This is the standing frame of a bench mixer, 2,000 a year. At 2,000 rpm up to 63 N of unbalance circles in it, and the mixer must not walk. The other parts weigh 3.8 kg, tubes add 1.5 kg, and the mixer alone may weigh 11 kg.

Millimetres from motor axis and bench, Y rear:
- Motor: 57 across, 50 long, hanging from Z 67; pilot 32; four M4 screws on radius 22.5; leads leave forward at Z 22.
- Three rubber posts on Z 75, radius 35, every 120° from X; M4 studs 10 long.
- Feet on Z 15 at (±87.5,-110), (±87.5,86); M4 studs 13 long.
- Sheet cover under Z 15: M4 at (±66,-165), (±66,86).
- Case bosses: 8 across, ending at Z 28, (±66,±64), screwed from below.
- Drain spout: 13 across at (0,56).
- Circuit board: 100 x 46 around (0,-134), Z 21.5.
- Cable clips: M4 at (-78,40), (-78,-60), (10,-80).
- Room: X ±103, Y -185 to 115, Z 32; above that, radius 46.

Weight is wanted here as much as strength, so the frame is cast iron: about 840 cm³ x 7.2 g = 6.0 kg. With tubes the mixer then weighs some 11.3 kg and recoils by only 63 / (11.3 x 209²) = 0.13 mm.

Plate and motor tower are one sand casting, which suits 2,000 a year. A welded frame would need a jig and could distort at the motor's seat. The sides have 1.5° of draft, and 2.5 mm is machined off the underside and the tower's top.

The plate is 16 mm thick, so the feet's 13 mm studs stay inside it. A notch 112 mm wide at the front makes room for the circuit board.

The cored tower clears the motor, and its wall of about 13 mm takes the posts' threads, tapped 12 mm deep. The motor's seat is machined at Z 67 under an 8 mm top, with a 32 mm hole to centre the pilot. An arch lets the leads out. Sockets 8.5 mm wide and 3 mm deep centre the case.

The part in OpenSCAD (millimetres):

```openscad
// Base.

$fn = 96;

eps = 0.01;

function polar(r, angles) = [for (a = angles) [r * cos(a), r * sin(a)]];
function grid(xs, ys) = [for (y = ys, x = xs) [x, y]];
function lean(height, degrees) = height * tan(degrees);
function arc(centre, r, from, to, steps = 8) =
    [for (i = [0 : steps]) centre + r * [cos(from + (to - from) * i / steps), sin(from + (to - from) * i / steps)]];

DRAIN_AT = [0, 56];
DRAIN_HOLE = 16;
CASE_SCREWS = grid([-66, 66], [-64, 64]);
BOSS_SOCKET = [8.5, 3];
FOOT_H = 15;
FEET = grid([-87.5, 87.5], [-110, 86]);
COVER_SCREWS = grid([-66, 66], [-165, 86]);
DECK_Z = FOOT_H;
BASE_X = 102;
BASE_FRONT = -175;
BASE_REAR = 97;
BASE_BAY = [56, -106];
BASE_T = 16;
BASE_Z = DECK_Z + BASE_T;
CAST_DRAFT = 1.5;
CAST_STOCK = 2.5;
TOWER_R = 43.5;
TOWER_BORE = 30.5;
TOWER_Z = 75;
MOTOR_SEAT_D = 59;
LEAD_ARCH = [26, -66, 40];  // the arch's width, front end and top
CLIPS = [[-88, 40], [-88, -60], [0, -80]];
CLIP_REACH = 10;
CLIP_SCREWS = [for (p = CLIPS) p + [CLIP_REACH, 0]];
MOTOR_Z = 67;
PILOT_D = 32;
MOTOR_SCREWS = polar(22.5, [0, 90, 180, 270]);
POSTS = polar(35, [0, 120, 240]);
POST_THREAD = [4, 3.3, 12, 14];

CORNER_R = 8;
EDGE_R = 3;
ARCH_R = 4;

// Each corner: its point, the direction its first side faces, and 1 if convex or -1 if concave.
BASE_CORNERS = [
    [BASE_BAY, -90, -1],
    [[BASE_BAY.x, BASE_FRONT], 180, 1],
    [[BASE_X, BASE_FRONT], 270, 1],
    [[BASE_X, BASE_REAR], 0, 1],
    [[-BASE_X, BASE_REAR], 90, 1],
    [[-BASE_X, BASE_FRONT], 180, 1],
    [[-BASE_BAY.x, BASE_FRONT], 270, 1],
    [[-BASE_BAY.x, BASE_BAY.y], 0, -1]
];

// The plate's rounded outline, moved inward by inset.
function base_outline(inset) = [
    for (c = BASE_CORNERS)
        let (a = c[1], b = a + 90 * c[2],
             centre = c[0] - c[2] * CORNER_R * [cos(a) + cos(b), sin(a) + sin(b)])
        each arc(centre, c[2] * CORNER_R - inset, a, b, 12)
];

module base_plate() {
    edge_z = BASE_Z - EDGE_R;
    edge_inset = lean(edge_z - DECK_Z + CAST_STOCK, CAST_DRAFT) + EDGE_R / cos(CAST_DRAFT);
    // inset and height of each ring, up the drafted side and over the rounded edge
    section = concat(
        [[lean(CAST_STOCK, CAST_DRAFT), DECK_Z]],
        arc([edge_inset, edge_z], EDGE_R, 180 - CAST_DRAFT, 90)
    );
    n = len(base_outline(0));
    last = len(section) - 1;
    polyhedron(
        points = [for (s = section) for (p = base_outline(s[0])) [p.x, p.y, s[1]]],
        faces = concat(
            [[for (i = [0 : n - 1]) i]],
            [for (k = [0 : last - 1]) for (i = [0 : n - 1])
                let (j = (i + 1) % n, low = k * n, high = low + n)
                each [[low + i, high + i, high + j], [low + i, high + j, low + j]]],
            [[for (i = [n - 1 : -1 : 0]) last * n + i]]
        ),
        convexity = 4
    );
}

module tower() {
    top = TOWER_Z + CAST_STOCK;
    root_z = BASE_Z + EDGE_R;
    root_r = TOWER_R + lean(top - root_z, CAST_DRAFT) + EDGE_R / cos(CAST_DRAFT);
    rotate_extrude($fn = 144)
        polygon(concat(
            [[0, BASE_Z - 1], [root_r, BASE_Z - 1]],
            arc([root_r, root_z], EDGE_R, 270, 180 + CAST_DRAFT),
            [[TOWER_R + lean(CAST_STOCK, CAST_DRAFT), TOWER_Z], [0, TOWER_Z]]
        ));
}

// A heavy plate with a tower for the motor.
module base_blank() {
    base_plate();
    tower();
}

module lead_arch() {
    width = LEAD_ARCH[0];
    front = LEAD_ARCH[1];
    crown = LEAD_ARCH[2];
    bottom = DECK_Z - CAST_STOCK;
    draft = 2 * CAST_DRAFT;
    hull()
        for (z = [bottom, crown - ARCH_R]) {
            inset = lean(z - bottom, draft) + ARCH_R / cos(draft);
            for (x = [-width / 2 + inset, width / 2 - inset], y = [front + inset, -inset])
                translate([x, y, z])
                    sphere(ARCH_R, $fn = 48);
        }
}

// The cored room for the motor, and the arch that its leads leave by.
module base_hollow() {
    bottom = DECK_Z - CAST_STOCK;
    height = MOTOR_Z - DECK_Z;
    edge_z = bottom + height - EDGE_R;
    edge_r = TOWER_BORE + lean(EDGE_R, CAST_DRAFT) - EDGE_R / cos(CAST_DRAFT);
    rotate_extrude($fn = 144)
        polygon(concat(
            [[0, bottom], [TOWER_BORE + lean(height, CAST_DRAFT), bottom]],
            arc([edge_r, edge_z], EDGE_R, CAST_DRAFT, 90),
            [[0, bottom + height]]
        ));
    lead_arch();
}

// A tapped or reamed hole from z = 0 downward, over its drilled hole and the drill's point.
module blind(d, drill, length, depth) {
    rotate_extrude($fn = 48)
        polygon([
            [0, eps], [d / 2, eps], [d / 2, -length], [drill / 2, -length],
            [drill / 2, -depth], [0, -depth - lean(drill / 2, 20)]
        ]);
}

module holes(places, d) {
    for (p = places)
        translate([p.x, p.y, DECK_Z - 1])
            cylinder(d = d, h = TOWER_Z - DECK_Z + 2);
}

difference() {
    base_blank();
    base_hollow();
    translate([0, 0, DECK_Z - 1])
        cylinder(d = MOTOR_SEAT_D, h = MOTOR_Z - DECK_Z + 1, $fn = 144);

    holes(concat(FEET, COVER_SCREWS, CLIP_SCREWS), 4, $fn = 48);
    holes(concat(CASE_SCREWS, MOTOR_SCREWS), 4.5, $fn = 48);
    holes([DRAIN_AT], DRAIN_HOLE);
    holes([[0, 0]], PILOT_D);

    for (p = CASE_SCREWS)
        translate([p.x, p.y, BASE_Z - BOSS_SOCKET[1]])
            cylinder(d = BOSS_SOCKET[0], h = BOSS_SOCKET[1] + eps);
    for (p = POSTS)
        translate([p.x, p.y, TOWER_Z])
            blind(POST_THREAD[0], POST_THREAD[1], POST_THREAD[2], POST_THREAD[3]);
}
```
